Two equal halves meet face to face to form the magnetic core of a 1000 W transformer. The primary sees about 370 V at 53 kHz on 42 turns.

Measured from the plane where the halves meet, the winding former, 43.6 mm long, reaches about equally far into both. Its bore is 22.4 mm across and its flanges and windings are 43.2 mm. Thick leads must leave above and below, so the core may close round the winding only on the left and right. Housing ribs leave 24.3 mm of height, 62.5 mm of width and 31.2 mm of depth for each half, with foam between. Twenty thousand halves are needed a year.

At 53 kHz solid or laminated steel would overheat, so the material is MnZn power ferrite, pressed and fired. I keep to the ETD 59 outline, which suppliers already press: 59.8 wide, 21.6 high and 31 deep.

The round pole is 21.5 mm, 363 mm². Flux is 370 / (4.44 x 53,000 x 42 x 363e-6) = 0.10 T, which leaves a wide margin to saturation. The back is 8.5 thick, so its two paths add up to 367 mm² and nothing chokes the flux. The window is 44.7 mm across and 22.5 deep. That leaves 0.45 round the pole, 0.75 round the windings and 1.4 along the former's length.

Pole and outer legs end in one plane, so a single grinding pass finishes all three mating faces with no air gap. The back's outer edges have a 0.8 chamfer.

The part in OpenSCAD (millimetres):

```openscad
// Core. One half; the ground faces lie on z = 0 and the depth runs up z.
// The core's height in the tool runs along x, its width along y.

$fn = 180;

CORE_W = 59.8;
CORE_L = 31;
CORE_T = 21.6;
WINDOW_L = 22.5;
WINDOW_W = 44.7;
CHAMFER = 0.8;
stock = 0;
eps = 0.01;

// Block with its two top end edges chamfered
module block() {
    rotate([90, 0, 90])
        linear_extrude(CORE_T, center = true)
            polygon([
                [-CORE_W / 2, -stock],
                [CORE_W / 2, -stock],
                [CORE_W / 2, CORE_L - CHAMFER],
                [CORE_W / 2 - CHAMFER, CORE_L],
                [-CORE_W / 2 + CHAMFER, CORE_L],
                [-CORE_W / 2, CORE_L - CHAMFER]
            ]);
}

// Ring-shaped winding window around the centre post
module window() {
    translate([0, 0, -stock - eps])
        linear_extrude(WINDOW_L + stock + eps)
            difference() {
                circle(d = WINDOW_W);
                circle(r = CORE_T / 2 - 0.05);
            }
}

difference() {
    block();
    window();
}
```
